An electric screwdriver gets a suction head, which hangs from its nose. This part joins the two and keeps a long bit central.

All heights are below the driver's shoulder, on the bit's axis:
- Driver: M18x1 male thread down to 5.4; a pilot of 14.98 down to 13; a turning chuck 10 across down to 15.
- Bit: 4 mm round, turning at up to 1,000 rpm. A bronze bush of 6.03 outside, with a flange 9 across and 1 thick, guides it; the flange's top must stay clear of the chuck.
- Suction sleeve below: M14x1 female, mouth at 20, core 13 across, floor at 28.6 with a 4.5 hole.
- A 3.8 x 1.5 O-ring seals the bit just above that floor, against 0.7 bar of vacuum.
- A 4 mm hose passes, its middle 17.5 mm from the axis at the nearest.
- Need: 200 a year.

What counts is that the bit's bush lies on the driver's axis. Threads centre poorly, so the thread only pulls and a 15 mm bore on the driver's pilot does the centring. That bore and the 6 mm bush seat are finished in one holding. The piece is turned from 6061 and anodised; loads are a few tens of newtons.

From the top come 7 mm of M18x1, the pilot bore down to a floor at 17, then the bush seat down to 26.8. The bush's flange lies on the floor and leaves 1 mm to the chuck.

Below the 25 mm body an M14x1 spigot takes the sleeve. An 11 mm nose reaches on to 28.5, 0.1 short of the sleeve's floor. Its 6.5 mm pocket and that floor together enclose the O-ring, so no internal groove has to be cut. The ring's 1.5 mm section is squeezed to 1.25 on the bit.

The part in CadQuery (millimetres):

```python
"""Adapter."""

import cadquery as cq

LEAD_IN = 0.5
FINE = 1  # pitch of both threads
NOSE_THREAD, STACK_THREAD, THREAD_L, TAP_L, THREAD_CORE, RELIEF = 18, 14, 6, 7, 2.6, 2  # M18x1 and M14x1
NOSE_PILOT = 15
ADAPTER_FLOOR = -17
BIT_BUSH = (4.1, 6)
STACK_D, ADAPTER_END, SEAL_POCKET = 25, -20, (6.5, 1.8)
WEB_Z = ADAPTER_END - THREAD_L - THREAD_CORE


def female_end(d, top):
    """Rows of a tapped mouth, from the floor of its core hole outward."""
    return [
        (d - FINE, top - THREAD_L - THREAD_CORE),
        (d - FINE, top - TAP_L),
        (d, top - TAP_L),
        (d, top - 0.3),
        (d + 2 * 0.3, top),
    ]


def male_end(d, shoulder):
    """Rows of a threaded spigot with its relief, from the shoulder down."""
    end = shoulder - THREAD_L + 0.6
    return [
        (d - 1.6, shoulder),
        (d - 1.6, shoulder - RELIEF),
        (d, shoulder - RELIEF),
        (d, end + LEAD_IN),
        (d - 2 * LEAD_IN, end),
    ]


(pocket_d, pocket_h), bore = SEAL_POCKET, BIT_BUSH[1]

# rows (diameter, z)
rows = [
    (NOSE_PILOT, -THREAD_L - THREAD_CORE),
    *female_end(NOSE_THREAD, 0),
    (STACK_D - 2 * LEAD_IN, 0),
    (STACK_D, -LEAD_IN),
    (STACK_D, ADAPTER_END + LEAD_IN),
    (STACK_D - 2 * LEAD_IN, ADAPTER_END),
    *male_end(STACK_THREAD, ADAPTER_END),
    (11, ADAPTER_END - THREAD_L + 0.6),
    (11, WEB_Z + 0.1),
    (pocket_d, WEB_Z + 0.1),
    (pocket_d, WEB_Z + pocket_h),
    (bore, WEB_Z + pocket_h),
    (bore, ADAPTER_FLOOR),
    (NOSE_PILOT, ADAPTER_FLOOR),
]

adapter = (
    cq.Workplane("XZ")
    .polyline([(d / 2, z) for d, z in rows])
    .close()
    .revolve(360, (0, 0, 0), (0, 1, 0))
)

result = adapter
```
